- **Use:** one of six equal uprights that fill a lift truck's load backrest, so that boxes can't fall through toward the mast.
- **Datum:** top face of the backrest's lower rail.
- **Upper end:** the underside of the frame's top, 285 mm above the datum.
- **Rail and frame:** both 50 mm deep, front to back; the uprights stand in the middle of that depth.
- **Spacing:** 150 mm between centres. No opening may exceed 150 mm.
- **Load:** 0.5 kN from the front, at mid-height, from the corner of a sliding box.
- **Sight:** a person behind should see the load past them.
- **Need:** 900 a year.

Sight and strength ask for the same thing: a flat bar with its narrow edge toward the load. I take 40 × 8 mm S235. From behind it hides only 8 mm in every 150, and the clear opening is 142 mm.

The 40 mm stands against the push. 0.5 kN in the middle of 285 mm gives 36 N m and 17 MPa, even if the welds are counted as hinges. Turned the other way, the same bar would see 83 MPa and hide five times as much.

The rail is 50 mm deep, so 5 mm remain in front and behind for fillet welds at both ends.

Each piece is stock bar sawn to 285 mm, with square ends and no holes. Six equal pieces to a truck come off one saw stop.

The part in build123d (millimetres):

```python
"""Backrest bar, drawn at its height and depth in the truck, but at y = 0, the truck's middle; the six stand at y = ±75, ±225 and ±375. x runs toward the load, with the bar's middle at x = 990, and the lower rail's top face is z = 659."""

from build123d import *

rest_x = (965, 1015)
rest_z = (410, 950)
rest_t = 6
rest_rail_z = 653
rest_bar = (40, 8)


class Block(BasePartObject):
    """A box by its faces, with the edges along one axis rounded."""

    def __init__(self, xs, ys, zs, radius=0, about=Axis.Z, mode=Mode.ADD):
        solid = Solid.make_box(*(abs(b - a) for a, b in (xs, ys, zs)), Plane((min(xs), min(ys), min(zs))))
        super().__init__(solid.fillet(radius, solid.edges().filter_by(about)) if radius else solid, mode=mode)


def either(value, about=0):
    return (about - value, about + value)


with BuildPart() as bar:
    Block(either(rest_bar[0] / 2, sum(rest_x) / 2), either(rest_bar[1] / 2), (rest_rail_z + rest_t, rest_z[1] - rest_t))

result = bar.part
```
